This lever latches down the pedal of a foot-clamped sheet-metal folder: it swings 18° rearward on a 10 mm cross pin in an upright square post, and on top it permanently carries a steel plate whose hook catches the pedal. From the pin's axis, the post's inner faces lie 11 mm ahead, 28 mm behind and 19.5 mm to each side, its rim is 38 mm up with the rear outer edge 31 mm behind, and the plate's underside passes 75 mm up, rising rearward at 20°. A coil spring 15 mm across and 25 mm long, on an 8 mm stem 26 mm above the pin, pushes the lever forward from a 2 mm washer on the post's rear wall; the pedal pulls the hook up with 0.6 kN, 30° forward of vertical, on a line 3.5 mm behind the pin, a toe releases it four times a minute, and 500 are needed a year for unheated shops.

The post has to stop this lever at both ends of its swing, so the profile does that work. The front lies flat on the post's wall when latched. At 18° the overhanging head, its underside 45.7 mm above the pin, lands on the post's rear rim and takes the toe's push.

Behind the neck the lever is cut back to 1 mm from the pin's axis, which leaves the spring its 25 mm and a flat seat. The foot's corners have a 6.5 mm radius: left square, the front one would swing to 11.3 mm and hit the wall at 11 mm.

It is 35 mm thick, with 2 mm free on each side. The neck is stressed most just under the head, where the pull passes 11.8 mm from its middle: 600 × 11.8 / (35 × 12² / 6) = 8.4 N/mm² in bending, and 600 × cos 30° / (35 × 12) = 1.2 N/mm² in tension. Together that is 10 N/mm², so S235 is enough, and welds well to the plate. The profile is milled from a block and the pin's hole reamed.

CAD program (build123d, mm):

```python
"""Latch lever. About its pin, which lies along z; x runs to the rear and y up. The front rests on the post's wall; the head lands on the post's rim when it is trodden."""

import math
from build123d import *

TUBE_W = 30
TUBE_H = 60
TUBE_WALL = 3
YOKE_Z = 44
YOKE_Y = -315
TREAD_T = 5
TREAD_FLAT = 98
TREAD_NOSE = 1
TREAD_Y = YOKE_Y - TUBE_W / 2 - TREAD_NOSE + TREAD_FLAT  # the lip's root, underneath
TREAD_Z = YOKE_Z + TUBE_H / 2
LIP_L, LIP_ANGLE = 23, 30
LATCH_Y, LATCH_Z, LATCH_SWING = -196, 33, 18  # the lip's push passes 3.5 behind the pin, and so draws the claw in
POST_Y, POST_W, POST_TOP = -187.5, 45, 71
LATCH_PIN_D = 10
LEVER_T, LEVER_BACK, LEVER_HEAD, LEVER_FOOT, LEVER_HEEL, LEVER_NECK, LEVER_R = 35, 1, 30, 9, 6, 14, 6.5
LEVER_FRONT, POST_REAR = POST_Y - POST_W / 2 + TUBE_WALL - LATCH_Y, POST_Y + POST_W / 2
CLAW_L = 19
CLAW_ANGLE = 35
LATCH_TILT, LATCH_BITE, LATCH_PLAY = 20, 8, 1.1
STEM_PIN_D = 8
STEM_PIN_UP = 26


def tan(degrees):
    return math.tan(math.radians(degrees))


def polar(length, degrees, start=(0, 0)):
    return (start[0] + length * math.cos(math.radians(degrees)), start[1] + length * math.sin(math.radians(degrees)))


CLAW_TIP = polar(TREAD_T + LATCH_PLAY, LIP_ANGLE + 90, polar(LIP_L - LATCH_BITE, LIP_ANGLE, (TREAD_Y, TREAD_Z)))
CLAW_ROOT = polar(CLAW_L, LATCH_TILT + CLAW_ANGLE, CLAW_TIP)


def corners(sketch, *points):
    return [sketch.vertices().sort_by_distance((*point, 0))[0] for point in points]


root = (CLAW_ROOT[0] - LATCH_Y, CLAW_ROOT[1] - LATCH_Z)
chin = Vector(POST_REAR - LATCH_Y, POST_TOP - LATCH_Z).rotate(Axis.Z, LATCH_SWING).Y
seat = [(u, root[1] + (u - root[0]) * tan(LATCH_TILT)) for u in (LEVER_HEAD, LEVER_FRONT)]
foot = [(-LEVER_FOOT, -LEVER_FOOT), (LEVER_FOOT, -LEVER_FOOT), (LEVER_FOOT, LEVER_HEEL), (LEVER_BACK, LEVER_NECK), (LEVER_BACK, chin)]
with BuildPart() as lever:
    with BuildSketch() as outline:
        Polygon(*foot, (LEVER_HEAD, chin), *seat, (LEVER_FRONT, LEVER_FOOT), align=None)
        fillet(corners(outline, *foot), LEVER_R)
        Circle(LATCH_PIN_D / 2, mode=Mode.SUBTRACT)
    extrude(amount=LEVER_T / 2, both=True)
    with Locations(Plane((0, STEM_PIN_UP, 0), z_dir=(1, 0, 0))):
        Hole(STEM_PIN_D / 2)

result = lever.part
```
